Inside a lantern's housing, a chimney with a 54 mm sleeve slides up 24 mm against a coil spring and needs a second guide, a stop and a seat for the spring's upper end. With the chimney's shoulder at rest as zero, the housing is 66.6 mm in bore from about 36 to 49 mm up and has its own guide hole 49 mm up; the spring is 57.9 mm inside and 61.5 mm outside, and must be 44 mm long at rest. The sleeve has a groove 2 mm deep and 2.5 mm in radius that should keep it from turning under 2 N m; the spring gives up to 10.6 N, a hard pull on the top 30 N, and we make 100,000 a year.

One pressing can do all three jobs. It is 0.5 mm DC01, drawn in two steps, pierced, and laser welded into the housing through a short upturned lip of 66.6 mm diameter.

The flange's underside lies 44 mm up and seats the spring. From there a sleeve of 56.8 mm outside diameter hangs down inside the coil and keeps it central, with about 0.5 mm to spare all round. The sleeve's floor is 24.2 mm above the resting shoulder, so the chimney stops there and the spring still has almost 20 mm of length.

The floor's hole has a radius of 27.3 mm, 0.3 mm clear of the chimney, and a tongue that enters the groove. Placing it this low puts about 25 mm between the two guides, which keeps the chimney from cocking when it is pulled off centre.

The part in FreeCAD (millimetres):

```python
"""Guide ring. Z runs up from the lantern's foot, so the chimney's resting shoulder lies at SHOULDER_Z, not at zero."""

import math

import FreeCAD as App
import Part
from FreeCAD import Vector

T = 0.5  # sheet
HOUSING_R = 33.8
CHIMNEY_R = 27
CHIMNEY_TURN = 52
SHOULDER_Z = 207.5
TOP_LIFT = 24
KEY_R, KEY_DEPTH, KEY_TURN, GUIDE_PLAY = 2.5, 2, 45, 0.3  # a groove down the chimney's back runs on tongues of housing and guide ring
KEY_AT = CHIMNEY_R + KEY_R - KEY_DEPTH
RING_R, RING_Z, RING_FLOOR = 27.9, 252, SHOULDER_Z + TOP_LIFT + 0.2  # its sleeve guides and stops the chimney, its step seats the spring
RIM_R, RIM_Z = HOUSING_R - 2 * T, RING_Z + 3.3
FLOOR_BEND, STEP_BEND, RIM_BEND = 1, 1.5, 1  # radii on the inner face


def bend(centre, radius, start, end):
    """Start, middle and end of an arc in the XZ plane, angles in degrees from +X towards +Z"""
    angles = [math.radians(a) for a in (start, (start + end) / 2, end)]
    return [centre + Vector(math.cos(a), 0, math.sin(a)) * radius for a in angles]


# A round shell about Z: up its inner face, back down its outer face
floor_centre = Vector(RING_R - FLOOR_BEND, 0, RING_FLOOR + T + FLOOR_BEND)
step_centre = Vector(RING_R + STEP_BEND, 0, RING_Z - STEP_BEND)
rim_centre = Vector(RIM_R - RIM_BEND, 0, RING_Z + RIM_BEND)
profile = [
    [Vector(0, 0, RING_FLOOR + T)],
    bend(floor_centre, FLOOR_BEND, 270, 360),
    bend(step_centre, STEP_BEND, 180, 90),
    bend(rim_centre, RIM_BEND, 270, 360),
    [Vector(RIM_R, 0, RIM_Z)],
    [Vector(RIM_R + T, 0, RIM_Z)],
    bend(rim_centre, RIM_BEND + T, 360, 270),
    bend(step_centre, STEP_BEND - T, 90, 180),
    bend(floor_centre, FLOOR_BEND + T, 360, 270),
    [Vector(0, 0, RING_FLOOR)],
]
edges = []
for points, following in zip(profile, profile[1:] + profile[:1]):
    if len(points) == 3:
        edges.append(Part.Arc(*points).toShape())
    edges.append(Part.makeLine(points[-1], following[0]))
ring = Part.Face(Part.Wire(edges)).revolve(Vector(0, 0, 0), Vector(0, 0, 1), 360)

# The hole in which the chimney slides, with the tongue that keeps it from turning
tongue = Part.makeCylinder(KEY_R - GUIDE_PLAY, 4 * T, Vector(KEY_AT, 0, RING_FLOOR - 2 * T))
guide_hole = Part.makeCylinder(CHIMNEY_R + GUIDE_PLAY, 4 * T, Vector(0, 0, RING_FLOOR - 2 * T)).cut(tongue)
guide_hole = guide_hole.rotated(Vector(0, 0, 0), Vector(0, 0, 1), CHIMNEY_TURN + KEY_TURN)

result = ring.cut(guide_hole)
Part.show(result)
```
